- Closes an eye opening in a robot's mask; a camera looks out through it, and a near-infrared ring light shines out.
- Datum: lens axis. The opening lies 1 mm inside a four-sided outline with corners at (-55, -41), (89, -23), (93, 54) and (-56, 45), rounded 16, 17, 8 and 19.
- In front: adhesive foam between pane and mask, with its hole on that outline.
- Behind: a tray with 2.5 mm walls is bonded on by its rim. It needs a 79 mm round space about the lens axis for the light.
- A soft foam hood surrounds the lens. The pane leans, so the hood touches it only at the hood's upper, outer edge and stands about 6 mm clear at the opposite edge.
- The other eye is the mirror image.
- Wiped often, in dust and damp; no load beyond a hand.
- 200 a year.

The pane must pass both visible and near-infrared light without bending the camera's view, so it is flat, clear and free of holes. Cast acrylic does that and can be laser cut straight to shape. Site dust will scratch it in time, which I accept because a new pane is cheap.

The edge follows the four-sided outline 4 mm further out, enough for a band of foam all round. That alone would be too small below the lens, where the light's tray needs its 79 mm space and a wall. There the edge swells into an 84 mm circle, so the tray's whole rim lands on the pane.

It carries no load but a wiping hand, and 2 mm is enough with the tray's rim stiffening its edge from behind. The hand pushes the pane away from the foam in front, so it is the foam's adhesive that holds it. Being flat and the same on both faces, it serves the other eye when turned over, so there is one cutting file and one spare part.

CAD program (CadQuery, mm):

```python
"""Eye window. A closed, clear pane; the pod behind it makes it look black."""

import cadquery as cq

EYE = [(-55, -41, 16), (89, -23, 17), (93, 54, 8), (-56, 45, 19)]  # corners about the left lens: outward, up, radius
WINDOW_T = 2
WINDOW_LAP = 4
POD_WALL = 2.5
RING_D = 78


window = (
    cq.Workplane("XY")
    .polyline([(x, y) for x, y, _ in EYE])
    .close()
    .offset2D(WINDOW_LAP, "intersection")
    .extrude(WINDOW_T)
)
for x, y, radius in EYE:
    corner = cq.selectors.NearestToPointSelector((x, y, WINDOW_T / 2))
    window = window.edges("|Z").edges(corner).fillet(radius + WINDOW_LAP)

ring = cq.Workplane("XY").circle(RING_D / 2 + 0.5 + POD_WALL).extrude(WINDOW_T)

result = window.union(ring)
```
